Dust and splashes must not get in through the button holes of a robot's connector plate, yet the buttons have to be worked from outside. Please design what seals them.

Datum is midway between two M4 screws at (0, ±22) mm. The plate has 12 mm holes over four buttons at (15, ±9) and (15, ±27) and over a fifth at (−15, 0), and a 5 mm hole over an indicator lamp at (2, 37). The buttons end 1 mm below the plate's outer face. A rigid guard, 56 × 84 mm with 6 mm corners, is screwed down over your piece. It has 15 mm finger wells over the buttons and closes to 0.4 mm from the plate. The lamp must stay visible. Quantity: 200 a year.

One soft sheet under the guard can seal all six holes, with no separate boots to fit. It has to bend easily under a fingertip and let the lamp show, so I use clear silicone, cut flat from sheet.

The sheet is 0.5 mm thick. The guard leaves 0.4 mm, so it is squeezed by 0.1 mm wherever the guard bears on it. A finger only has to push it 1 mm down through a 12 mm hole before it meets the button.

It takes the guard's full outline, 56 × 84 mm with 6 mm corners. That leaves 7 mm of sheet outside the button holes, and 2.5 mm beyond the lamp's hole, the tightest place. The only openings are two 4.5 mm holes for the M4 screws, and these lie under the clamped area.

The part in CadQuery (millimetres):

```python
"""Button membrane. Clear sheet that shuts the holes of buttons and lamp against dust and splashes; the buttons are pressed through it"""

import cadquery as cq

CLEARANCE = {3: 3.4, 4: 4.5, 5: 5.5, 6: 6.6, 8: 9, 10: 11, 12: 13.5, 16: 17.5, 20: 22}
GUARD = (56, 84, 5)
GUARD_SCREW_V = 22
MEMBRANE_T = 0.5
MEMBRANE_CORNER = 6

length, width = GUARD[:2]

result = (
    cq.Workplane("XY")
    .rect(length, width)
    .extrude(MEMBRANE_T)
    .edges("|Z")
    .fillet(MEMBRANE_CORNER)
    .faces(">Z")
    .workplane(origin=(0, 0, 0))
    .pushPoints([(0, -GUARD_SCREW_V), (0, GUARD_SCREW_V)])
    .hole(CLEARANCE[4])
)
```
